- Canopy over the top tray of a serving robot, from the neck behind the screen to the top of the rear spine. Staff must see the plates through it and reach them from both sides.
- Datum: robot centre, y rearward, z from the floor, mm.
- Front seats on the neck: (±84, −101), z 1241.5, level.
- Rear seats on the spine: (±28, 244), z 1112.5, sloping 1 degree.
- Both have 4.5 mm holes; screws come from below, through 3 mm walls.
- The screen head ends at y −164.
- Nothing may hang below z 1150 over a 320 mm plate at the centre.
- People grab it: 65 N level, at which the robot starts to tip.
- Splashes, daily wiping.
- 1,500 a year.

See-through and grabbed by hand points to clear polycarbonate, moulded 3 mm thick. The shape is a shallow dome, about 265 mm wide over the tray. Its lower edge runs level at z 1246, then bends on a 95 mm radius and falls at 63 degrees to the spine. That keeps the sides open and the plate's space free, and the curve stiffens the thin wall.

The flanks lean at least 4 degrees, so the dome lifts straight off its core without slides. It starts at y −158, 6 mm behind the head.

Four bosses hang from the roof to the seats, with cored holes for 4.2 mm thread-forming screws. Nothing pierces the outside, where water would collect. The bosses widen toward the roof for draft, by 0.55 degrees a side. At full depth the holes of the rear pair would run into the steep roof and leave about 1.7 mm of its 3, so they end 18 mm above the seat; the 16 mm screws reach 13. The rear bosses stand upright too, to lift off the core, and their feet are level on seats that slope 1 degree. Across a 7.6 mm foot that leaves a gap of 0.13 mm at one edge, which the screw pulls shut. The 65 N pass through the bosses alone, and bend them. Pulled sideways at its front edge, the arch puts 65 × 402 / 345 = 76 N on the front pair, 38 N on each. Over a boss 37 mm long that is 1.4 N m, or about 25 MPa at its root, which is 8.3 mm thick round a 2.9 mm hole. Polycarbonate yields near 60 MPa, so the plain section holds. But a sharp corner at the root can more than double that stress and start a crack, so all four roots have a 1 mm fillet. With it the stress still rises about 1.8 times, to 45 MPa, which holds too. Polycarbonate can craze under some cleaners, so the firm's cleaning agents have to be tested on it.

The model, in CadQuery:

```python
"""Arch."""

import math
import cadquery as cq

SIDES = (1, -1)
FRONT, REAR = -1, 1
PILOT_42 = 3.4
EDGE_Y = 218
NECK_Z = 1045
SPINE_TOP = 1113
SPINE_DRAFT = 1
CHANNEL_Y = -243
LEAN, NECK_RISE, NECK_R, NECK_SLOPE, HOOK_R = 35, 35, 90, 75, 55
ARCH_FROM, ARCH_BEND, ARCH_Z, ARCH_R, ARCH_FALL, ARCH_WALL = -158, 76, 1246, 95, 63, 3
ARCH_ROWS = [(-10, 129, 27, 4), (45, 132, 40, 4), (100, 133, 46, 4), (160, 133, 47, 4), (215, 132, 46, 5), (265, 130, 46, 7), (302, 127, 47, 13), (339, 123, 50, 20), (390, 115, 53, 23), (445, 105, 56, 24), (500, 95, 57, 24)]
ARCH_SCREWS = {FRONT: (84, -101), REAR: (28, 244)}
REAR_HOLE, ROOT_R = 18, 1  # the rear holes end short of the steep roof; the bosses' roots are rounded against cracks


def tan(degrees):
    return math.tan(math.radians(degrees))


def peg(at, d, length, draft):
    """A round peg upward from a point; with draft it narrows as it goes."""
    return cq.Solid.makeCone(d / 2, d / 2 - length * tan(draft), length, at, cq.Vector(0, 0, 1))


def pilot(mouth, depth):
    """The cored hole of a 4.2 thread-forming screw."""
    return peg(mouth, PILOT_42 + 0.2, depth, 0.55)


HOOK_TOP = (
    NECK_Z + NECK_RISE
    + (NECK_R - HOOK_R) * math.sin(math.radians(LEAN))
    + NECK_SLOPE * math.cos(math.radians(LEAN))
    + HOOK_R - EDGE_Y - CHANNEL_Y
)


def arch_frame(s):
    """Where the arch's lower edge is after s millimetres, with y toward its crown."""
    level = ARCH_BEND - ARCH_FROM
    turn = min(max(s - level, 0) / ARCH_R, math.radians(ARCH_FALL))
    ahead = cq.Vector(0, math.cos(turn), -math.sin(turn))
    up = cq.Vector(0, math.sin(turn), math.cos(turn))
    origin = cq.Vector(0, ARCH_BEND, ARCH_Z - ARCH_R) + up * ARCH_R + ahead * (s - level - turn * ARCH_R)
    return cq.Plane(origin=origin, xDir=(1, 0, 0), normal=ahead * -1)


def arch_dome(wall=0):
    wires = []
    for s, half, rise, lean in ARCH_ROWS:
        w, h = half - wall / math.cos(math.radians(lean)), rise - wall
        side = [(share * (w - v * tan(lean)), v) for share, v in ((1, -8), (1, 0.3 * h), (0.99, 0.8 * h), (0.68, 0.98 * h), (0.26, h))]
        frame = arch_frame(s)
        poles = [frame.toWorldCoords(p) for p in side + [(-u, v) for u, v in side[::-1]]]
        crown = cq.Edge.makeBezier(poles)
        # the weights pull the crown toward its shoulders
        adaptor = crown._geomAdaptor()
        curve = adaptor.Curve().Bezier()
        for k, weight in enumerate([1, 2, 4, 4, 3, 3, 4, 4, 2, 1], 1):
            curve.SetWeight(k, weight)
        wires.append(cq.Wire.assembleEdges([crown, cq.Edge.makeLine(poles[-1], poles[0])]))
    return cq.Solid.makeLoft(wires)


def under_arch():
    """All that lies under the arch's edges."""
    foot = SPINE_TOP + 1
    knee = ARCH_BEND + ARCH_R * tan(ARCH_FALL / 2)

    def bend(degrees):
        a = math.radians(degrees)
        return ARCH_BEND + ARCH_R * math.sin(a), ARCH_Z - ARCH_R + ARCH_R * math.cos(a)

    return (
        cq.Workplane("YZ", origin=(-220, 0, 0))
        .moveTo(-260, 1000)
        .lineTo(380, 1000)
        .lineTo(380, foot)
        .lineTo(knee + (ARCH_Z - foot) / tan(ARCH_FALL), foot)
        .lineTo(*bend(ARCH_FALL))
        .threePointArc(bend(ARCH_FALL / 2), bend(0))
        .lineTo(-260, ARCH_Z)
        .close()
        .extrude(440)
    )


def arch_seats():
    x, y = ARCH_SCREWS[FRONT]
    front = [cq.Vector(s * x, y, HOOK_TOP) for s in SIDES]
    x, y = ARCH_SCREWS[REAR]
    return front + [cq.Vector(s * x, y, SPINE_TOP - (y - EDGE_Y) * tan(SPINE_DRAFT)) for s in SIDES]


inside = arch_dome(ARCH_WALL)
mid_wall = arch_dome(ARCH_WALL / 2)
ahead_of_arch = cq.Workplane(origin=(0, -300, 1000)).box(600, ARCH_FROM + 300, 600, centered=(True, False, False))

part = (
    cq.Workplane(obj=arch_dome())
    .cut(under_arch())
    .cut(ahead_of_arch)
    .cut(cq.Workplane(obj=inside.translate(cq.Vector(0, 0, -0.01))))
)

for at in arch_seats():
    plumb = cq.Edge.makeLine(at, at + cq.Vector(0, 0, 60)).intersect(inside)
    tall = ARCH_WALL + max(v.Z for v in plumb.Vertices()) - at.z
    boss = cq.Workplane(obj=peg(at, 7.6, tall + 6, -0.55)).intersect(cq.Workplane(obj=mid_wall))
    hole = pilot(at, REAR_HOLE if at.y > 0 else tall - ARCH_WALL - 0.5)
    part = part.union(boss).cut(cq.Workplane(obj=hole))

roots = [edge for face in part.faces("%BSPLINE").vals() for wire in face.innerWires() for edge in wire.Edges()]
result = part.newObject(roots).fillet(ROOT_R)  # only the bosses interrupt the roof's inside
```
